Each reed switch on a round sensor housing is clamped from outside by one M2 × 8 screw. Inside the housing's ring-shaped slot the screw needs something to pull on, and that is this part. Two go in each unit, so 3,000 a year.

Sizes are from the housing's axis and the screw's line. The slot's outer wall is at 11 mm radius and its back wall at 7.3 mm. The floor lies 3.2 mm below the screw's line and the roof 4 mm above it. The outer wall is open for 1.2 mm above and below that line, all the way round. The screw points at the axis, and its tip reaches 7.7 mm radius.

The fitter must be able to loosen the screw, move the switch to any angle and tighten it again, without this part turning or dropping off. It sits within millimetres of the reed switch and its magnet, so it must not disturb the field.

It is a nut for a curved T-slot. The plan shape is the same all through its height, so I have it extruded in 6061-T6 and saw off slices of 6.4 mm. Each slice is then drilled and tapped in a jig. Aluminium leaves the magnet's field alone; a steel nut would bend it.

The outer face has the slot's own radius of 11 mm, so it lies flat on both lips at any angle. At 6.4 mm high it overlaps each lip by 2 mm. Standing on the slot's floor, it has its thread, at half height, exactly on the screw's line, so the fitter needn't lift it.

The back is flat at 7.5 mm radius, 0.2 mm from the back wall. So the block can't drop off a loosened screw. That leaves the block 3.5 mm thick. The screw's tip stops 0.2 mm short of the back and the countersink takes another 0.2 mm, so 3.1 mm of thread holds, nearly eight turns of M2. At 7 mm wide it can't spin in the slot when the screw turns.

CAD program (CadQuery, mm):

```python
"""Holding block."""

import math
import cadquery as cq

COUNTERSINK = 0.2
SWITCH_M = 2
RAIL_D = 22
NUT_BLOCK_X, NUT_BLOCK_W, NUT_BLOCK_H = 7.5, 7, 6.4

corner_x = math.sqrt((RAIL_D / 2) ** 2 - (NUT_BLOCK_W / 2) ** 2)

block = (
    cq.Workplane("XY")
    .moveTo(NUT_BLOCK_X, -NUT_BLOCK_W / 2)
    .lineTo(corner_x, -NUT_BLOCK_W / 2)
    .threePointArc((RAIL_D / 2, 0), (corner_x, NUT_BLOCK_W / 2))
    .lineTo(NUT_BLOCK_X, NUT_BLOCK_W / 2)
    .close()
    .extrude(NUT_BLOCK_H / 2, both=True)
)

# A countersunk thread that runs in from the round face
block = (
    block.copyWorkplane(cq.Workplane("YZ", origin=(RAIL_D / 2, 0, 0)))
    .pushPoints([(0, 0)])
    .cskHole(SWITCH_M, SWITCH_M + 2 * COUNTERSINK, 90)
)

result = block
```
